A robot's wrist is driven from motors behind its elbow, through shafts that lie one inside another. This one is the middle shaft.

Positions along the arm, from the elbow axis:
- Rear stub: external spline with full teeth from 27 to 67 mm and a nose cone to 75 mm.
- Front stub: nose cone from 950 mm, full teeth from 962 to 1,002 mm.
- Both splines: involute, 41 teeth, module 0.8, 20°, centred on their flanks, 34.4 mm over the tips. The front cone starts at 28.5 mm across.
- A 20 mm shaft turns inside; outside, another tube has a 47 mm bore.

Torque is 20 N m, 50 N m at peak, at up to 1,500 rpm in both directions. The wrist is pushed on along the arm with nobody able to see the joint. The shaft must float lengthwise by about 1 mm. Make 1,500 a year.

The room between the 20 mm shaft and the 47 mm bore suggests a tube: 40 mm outside, 32 mm inside, 968 mm long. It clears the shaft by 6 mm and the outer tube by 3.5 mm all round.

Torque hardly matters: 50 N m gives about 9 MPa where the splines thin the wall. The wall is 4 mm because the splines are cut into it, and 2.6 mm must remain behind their roots. Whirling is far off too, near 7,000 rpm for this span against 1,500.

A 42 mm long splined socket is shaped into each end. It stops inside the tube, so no broach can be pulled through, and a shaping cutter would strike the blind end at every stroke. So each socket ends in a turned groove, 35 mm across, from 37 to 42 mm deep, where the cutter runs out clear of the 34.7 mm across the spline's roots. The stubs' full teeth reach only 36.5 mm in, and the 2.5 mm of wall round the groove sees under 10 MPa at peak torque. The tube needs no flange, screw or bearing of its own: the stubs centre it, and the ends of its sockets meet the nose cones after about 1 mm of float. At the blind joint, the 32 mm bore catches the 28.5 mm cone even when the free end hangs 1.7 mm low.

Tempered precision tube in 42CrMo4 is sawn to length, grooved, shaped and oiled, with no heat treatment afterwards to bend it.

The model, in CadQuery:

```python
"""A5 drive tube, the middle shaft. It runs forward along z from its rear end, which lies 30.5 mm ahead of the elbow axis."""

import math
import cadquery as cq

SPLINE_MODULE = 0.8
SPLINE_LENGTH = 42
SPLINES = {"A3": 38, "A4": 60, "A5": 41, "A5 input": 22}  # teeth


def polar(r, angle):
    return r * math.cos(math.radians(angle)), r * math.sin(math.radians(angle))


def half_gap(r, teeth, module):
    """Half the angle between two 20 degree involute teeth, at the radius r."""
    pitch = module * teeth / 2
    roll = [math.tan(a) - a for a in (math.acos(min(pitch * math.cos(math.radians(20)) / r, 1)), math.radians(20))]
    return math.degrees(math.pi * module / 2 / (2 * pitch) + roll[0] - roll[1])


def spline_tip(name):
    return SPLINE_MODULE * (SPLINES[name] + 2)


def spline_bore(name):
    return round(SPLINE_MODULE * SPLINES[name]) - 1


def spline_outline(name):
    """The section cut out for a splined socket."""
    teeth = SPLINES[name]
    radii = spline_bore(name) / 2 - 0.1, SPLINE_MODULE * teeth / 2, spline_tip(name) / 2 + 0.15
    return [polar(r, 360 * k / teeth + side * (180 / teeth - half_gap(r, teeth, SPLINE_MODULE))) for k in range(teeth) for side in (-1, 1) for r in radii[::-side]]


def spline_socket(name, z):
    return level(z).polyline(spline_outline(name)).close().extrude(SPLINE_LENGTH)


def level(z):
    return cq.Workplane("XY", origin=(0, 0, z))


TUBE_X, TUBE_WALL = {"A4": (-34.5, 1054.5), "A5": (30.5, 998.5)}, 4
GROOVE_D, GROOVE_WIDTH = 35, 5  # at the inner end of each socket, where the shaping cutter runs out
axis = "A5"

length, bore = TUBE_X[axis][1] - TUBE_X[axis][0], spline_bore(axis)
tube = level(0).circle(bore / 2 + TUBE_WALL).circle(bore / 2).extrude(length)
for z in (SPLINE_LENGTH - GROOVE_WIDTH, length - SPLINE_LENGTH):
    tube = tube.cut(level(z).circle(GROOVE_D / 2).extrude(GROOVE_WIDTH))
for z in (0, length - SPLINE_LENGTH):
    tube = tube.cut(spline_socket(axis, z))

result = tube
```
